An aluminium piston, 62.2 mm across, must never rub on its 63 mm anodised bore. A ring in the piston's groove keeps them apart; the groove is 59.7 mm in diameter and 5 mm wide, and separate guide rods take the outside side loads. A magnet ring lies in a 4 mm wide channel in the groove's floor, which leaves ledges 0.5 mm wide on either side to support this ring. The ring has to pass over the 62.2 mm land when fitted, slides at up to 500 mm/s with little grease, and sees 5 to 50 °C. Yearly need: 4,000.

Acetal slides well on anodised aluminium with little grease. The ring is 1.5 mm thick, so on the 59.7 mm floor it measures 62.7 mm outside. It stands 0.25 mm proud of the piston and 0.15 mm clear of the bore all round. If the piston drifts, plastic touches first.

A closed ring would have to stretch by 4% to pass the land, so this one is split and springs open. The 1.5 mm gap also takes up growth: from 20 to 50 °C the 192 mm circumference lengthens by about 192 x 30 x 0.00011 = 0.6 mm.

Its width is 4.8 mm, which spans the 4 mm magnet channel, rests on both ledges and leaves 0.2 mm of end play. The section is a plain rectangle.

Injection moulding gives the finished ring, gap included, in one shot. The mould parts at one edge and is gated opposite the split, so both arms fill alike.

The model, in FreeCAD:

```python
"""Wear ring."""

import math

import FreeCAD as App
import Part
from FreeCAD import Vector

WEAR_GROOVE_D = 59.7
WEAR_T, WEAR_W, WEAR_GAP = 1.5, 4.8, 1.5
inner_d = WEAR_GROOVE_D
outer_d = WEAR_GROOVE_D + 2 * WEAR_T
width = WEAR_W
gap = WEAR_GAP

# Ends of the arcs at the gap, on the -X side
y = gap / 2
x_outer = -math.sqrt((outer_d / 2) ** 2 - y ** 2)
x_inner = -math.sqrt((inner_d / 2) ** 2 - y ** 2)

outer_top = Vector(x_outer, y, 0)
outer_bottom = Vector(x_outer, -y, 0)
inner_top = Vector(x_inner, y, 0)
inner_bottom = Vector(x_inner, -y, 0)

profile = Part.Wire([
    Part.Arc(outer_top, Vector(outer_d / 2, 0, 0), outer_bottom).toShape(),
    Part.LineSegment(outer_bottom, inner_bottom).toShape(),
    Part.Arc(inner_bottom, Vector(inner_d / 2, 0, 0), inner_top).toShape(),
    Part.LineSegment(inner_top, outer_top).toShape(),
])
ring = Part.Face(profile).extrude(Vector(0, 0, width))

result = ring
Part.show(result)
```
